Each rubber track of a 1.2 t carrier is driven by one sprocket, with 380 N m and peaks of 760. The track has a pitch of 72 mm, a carcass 20 mm thick, and at each pitch a window 38 mm long and 25 mm wide. Two guide walls, 26 mm apart and 18 mm high, run on its inside, which wraps round the drive at a radius of 93 mm. The shaft is 36.03 to 36.046 mm thick and has two opposite keys, 10 mm wide, that stand 3 mm out of it over a length of 80 mm. From the shaft's sleeve, against which the sprocket is clamped, the track's middle lies 14 mm outward and the shaft ends at 87 mm; an end washer holds it there. Grit and mud get into the windows. Make 80 a year.

Nine teeth follow from the track: at its cords, 103 mm from the axis, 2π x 103 / 9 = 72 mm. They stand on a disc 22 mm wide, which runs between the guide walls with 2 mm free on each side. Each tooth is 28 mm thick at the foot and 12 at the tip, and reaches through the carcass to a radius of 113 mm. The peak pull of 7.4 kN, 10 mm above the foot, bends it with about 29 MPa.

The sleeve leaves only 3 mm inboard of the disc, so the hub grows outward, to 88 mm in all. Over the keys' straight 70 mm, 380 N m gives about 46 MPa on their flanks.

Grit wears the teeth, so I choose 42CrMo4 and induction-harden them. Sand casting gives disc and hub in one blank, with tapered hub sides. The teeth are then milled, the keyways broached and the bore ground for a press fit.

CAD program (FreeCAD, mm):

```python
"""Sprocket. It turns about z, which points outward; the end of the shaft's sleeve lies at z = 96."""

import math
import FreeCAD as App
import Part
from FreeCAD import Vector

TRACK_Y = 350
CARCASS = 20
END_R = 93
DISC_W = 22
HUB_TAPER, HUB_BLEND = 1.5, 6  # the blank is cast
SPROCKET_TEETH, TOOTH_ROOT, TOOTH_TIP, SPROCKET_HUB, SPROCKET_L = 9, 28, 12, 70, 88
DRIVE_END = 36
KEY_W = 10
KEY_H = 8
KEY_SEAT = 5
CARTRIDGE_L = 96
HULL_W = 480


def polar(r, angle):
    return r * math.cos(math.radians(angle)), r * math.sin(math.radians(angle))


def block(x0, x1, y0, y1, z0, z1):
    return Part.makeBox(x1 - x0, y1 - y0, z1 - z0, Vector(x0, y0, z0))


def outline(points):
    return Part.Face(Part.makePolygon([*points, points[0]]))


def chamfered(profile):
    """A turned profile (radius, z); a third number chamfers that corner."""
    points = []
    for k, (r, z, *edge) in enumerate(profile):
        for other in (profile[k - 1], profile[(k + 1) % len(profile)]) if edge else ():
            share = edge[0] / math.dist((r, z), other[:2])
            points.append((r + (other[0] - r) * share, z + (other[1] - z) * share))
        if not edge:
            points.append((r, z))
    return points


def turn_blended(profile, d, r=HUB_BLEND):
    """With fillets at the corners that lie on this diameter."""
    face = outline([Vector(x, 0, z) for x, z in chamfered(profile)])
    turned = face.revolve(Vector(0, 0, 0), Vector(0, 0, 1), 360)
    corners = [e for e in turned.Edges if isinstance(e.Curve, Part.Circle) and abs(e.Curve.Radius - d / 2) < 0.01]
    return turned.makeFillet(r, corners)


SPROCKET_Z = TRACK_Y - HULL_W / 2
SPROCKET_R, KEYWAY_R = END_R + CARCASS, DRIVE_END / 2 + KEY_H - KEY_SEAT + 0.3
SPROCKET_SIDES, SPROCKET_END = (SPROCKET_Z - DISC_W / 2, SPROCKET_Z + DISC_W / 2), CARTRIDGE_L + SPROCKET_L
SPROCKET_BLANK = [(DRIVE_END / 2, CARTRIDGE_L, 0.5), (SPROCKET_HUB / 2 - HUB_TAPER, CARTRIDGE_L), (SPROCKET_HUB / 2 + HUB_TAPER, SPROCKET_SIDES[0]), *((SPROCKET_R + 1, z) for z in SPROCKET_SIDES),
                  (SPROCKET_HUB / 2, SPROCKET_SIDES[1]), (SPROCKET_HUB / 2 - HUB_TAPER, SPROCKET_END), (DRIVE_END / 2, SPROCKET_END, 0.5)]


def sprocket_face():
    points = []
    for k in range(SPROCKET_TEETH):
        turned_by = App.Rotation(Vector(0, 0, 1), 360 * k / SPROCKET_TEETH)
        corners = [(END_R - 2, -TOOTH_ROOT / 2), (SPROCKET_R, -TOOTH_TIP / 2), (SPROCKET_R, TOOTH_TIP / 2), (END_R - 2, TOOTH_ROOT / 2), polar(END_R, 180 / SPROCKET_TEETH)]
        points += [turned_by.multVec(Vector(x, y, 0)) for x, y in corners]
    return outline(points)


def drive_keyways(z0, z1):
    return block(-KEYWAY_R, KEYWAY_R, -KEY_W / 2, KEY_W / 2, z0, z1)


def make_sprocket():
    blank = turn_blended(SPROCKET_BLANK, SPROCKET_HUB)
    teeth = sprocket_face().extrude(Vector(0, 0, 2 * SPROCKET_Z))
    roots = [e for e in teeth.Edges
             if e.BoundBox.ZLength > SPROCKET_Z and math.hypot(e.CenterOfMass.x, e.CenterOfMass.y) < END_R - 0.5]
    teeth = teeth.makeFillet(8, roots)
    return blank.common(teeth).cut(drive_keyways(0, 2 * SPROCKET_Z))


result = make_sprocket()
Part.show(result)
```
